Two ball bearings sit in each skateboard wheel with their inner rings 10 mm apart on a 7.94 mm axle. If the axle nut is overtightened, up to about 5 kN squeezes those rings toward each other and the balls bind. Your part goes between them and takes that force. The inner rings are 12.5 mm across, with shields just outside that mustn't be touched. The wheel's own bore there is 17 mm. It should slide on by hand and not rust in the damp. 80,000 a year.

A plain tube does this, so I part it off from mild steel S235 tube and zinc plate it. Length is what matters: 10 mm with square ends, the same as the gap, so the clamp goes from ring to ring and not through the balls.

The outside is 11.1 mm, which bears on the 12.5 mm inner rings and stays off the shields. The bore is 8.2 mm and slides easily over the 7.94 mm axle. That leaves a wall of 1.45 mm and 44 mm² of steel. At 5 kN it sees 114 MPa, about half of what S235 yields at, so an overtightened nut doesn't shorten it.

The model, in CadQuery:

```python
"""Spacer."""

import cadquery as cq

SPACER_L, SPACER_D, SPACER_BORE = 10, 11.1, 8.2
outside = SPACER_D
bore = SPACER_BORE
width = SPACER_L

result = (
    cq.Workplane("XY")
    .circle(outside / 2)
    .circle(bore / 2)
    .extrude(width)
)
```
